A plug-in controller weighing under 1 kg is pushed onto a steel deck from the front, and something must locate it there and take its screws. From the controller's middle on the deck (x across, y up), connectors of 21 x 21 at (0, 47) and 27.4 x 21 at (-18, -43) come through the deck and float 0.5, with catches 1.2 proud; the controller's back is 75 wide, has a moulding stub at its centre, and has openings of 9.6 x 3.8 at x ±25, whose outer edges lie at y ±73.5. Its four M3 screws enter there from above and below, 8 mm off the deck. The deck has 4 mm pilot holes at (-25, 30) and (25, -30); 3,000 a year.

The screws come from above and below, so the bracket needs upright tabs for them. Four tabs, 9 wide and 13 high, stand on a flat plate of 74 x 138 and enter the controller's openings. Their outer faces lie at y ±73.3, which leaves 0.2 to the controller's wall.

The sheet is 1.5 thick. A clinch nut adds 1.5 behind each tab, and together they pass the 3.8 opening.

Laser cutting and four short bends suit this volume without a die. Mild steel can be spot welded to the deck and coated with it, so no screw heads stand up under the controller. Pins through two 4 mm holes place it for welding, which matters because the tabs also line up the plugs.

The windows leave 3 mm round each connector for its float and catches. A 10 mm hole in the middle clears the moulding stub, so the controller sits flat.

CAD program (CadQuery, mm):

```python
"""Controller bracket."""

import cadquery as cq

RUN = 0.1  # play of a pin in a reamed hole
SIDES = (-1, 1)
DECK = 23
SHELL_WALL = 2.5
FLUTE_X = 25
FLUTE_Y = 76
CONTROL_SCREW_Z = 31
DOCK_W, DOCK_H, DOCK_T, DOCK_TAB_W, DOCK_TAB_H = 74, 138, 1.5, 9, 13  # the bracket that the controller is plugged onto
DOCK_PILOTS, DOCK_PILOT = [(-25, 30), (25, -30)], 4  # pins through bracket and deck place it for welding
SPRUE_ROOM = 10  # a hole in the bracket clears the stub of the shell's sprue
SOCKET_FLANGE = 2
SOCKET_FLOAT = 0.5
PLUGS, PLUG_PITCH = {3: (0, 47), 4: (-18, -43)}, 6.35  # columns of three poles, and where they stand

CLINCH = {3: (4.2, 6.3, 1.5), 4: (5.4, 7.9, 2), 5: (6.4, 8.7, 2), 6: (8.7, 11, 4)}  # shank, body, height


def plug_size(columns):
    return columns * PLUG_PITCH + 2, 3 * PLUG_PITCH + 2


FLUTE_BACK = FLUTE_Y - SHELL_WALL
DOCK_TAB_Y = FLUTE_BACK - 2 * RUN


def socket_windows(margin):
    windows = cq.Workplane("XY")
    for columns, (x, y) in PLUGS.items():
        width, height = (size + 2 * margin for size in plug_size(columns))
        window = (
            cq.Workplane("XY")
            .box(width, height, DOCK_T, centered=(True, True, False))
            .edges("|Z")
            .fillet(1)
        )
        windows = windows.add(window.translate((x, y, 0)))
    return windows.combine()


# a bent strip with a tab at each end
inside = (
    cq.Workplane("XY")
    .box(DOCK_TAB_W, 2 * (DOCK_TAB_Y - DOCK_T), DOCK_TAB_H, centered=(True, True, False))
    .edges("|X and <Z")
    .fillet(DOCK_T)
    .translate((0, 0, DOCK_T))
)
tabs = (
    cq.Workplane("XY")
    .box(DOCK_TAB_W, 2 * DOCK_TAB_Y, DOCK_TAB_H, centered=(True, True, False))
    .edges("|X and <Z")
    .fillet(2 * DOCK_T)
    .cut(inside)
    .edges("|Y and >Z")
    .fillet(2)
)

bracket = (
    cq.Workplane("XY")
    .box(DOCK_W, DOCK_H, DOCK_T, centered=(True, True, False))
    .edges("|Z")
    .fillet(4)
)
for s in SIDES:
    bracket = bracket.union(tabs.translate((s * FLUTE_X, 0, 0)))

pilots = cq.Workplane("XY").pushPoints(DOCK_PILOTS).circle(DOCK_PILOT / 2).extrude(DOCK_T)
sprue_hole = cq.Workplane("XY").circle(SPRUE_ROOM / 2).extrude(DOCK_T)
screw_holes = (
    cq.Workplane("XZ")
    .pushPoints([(s * FLUTE_X, CONTROL_SCREW_Z - DECK) for s in SIDES])
    .circle(CLINCH[3][0] / 2)
    .extrude(DOCK_TAB_Y, both=True)
)

result = (
    bracket
    .cut(socket_windows(SOCKET_FLANGE + 2 * SOCKET_FLOAT))
    .cut(pilots)
    .cut(sprue_hole)
    .cut(screw_holes)
)
```
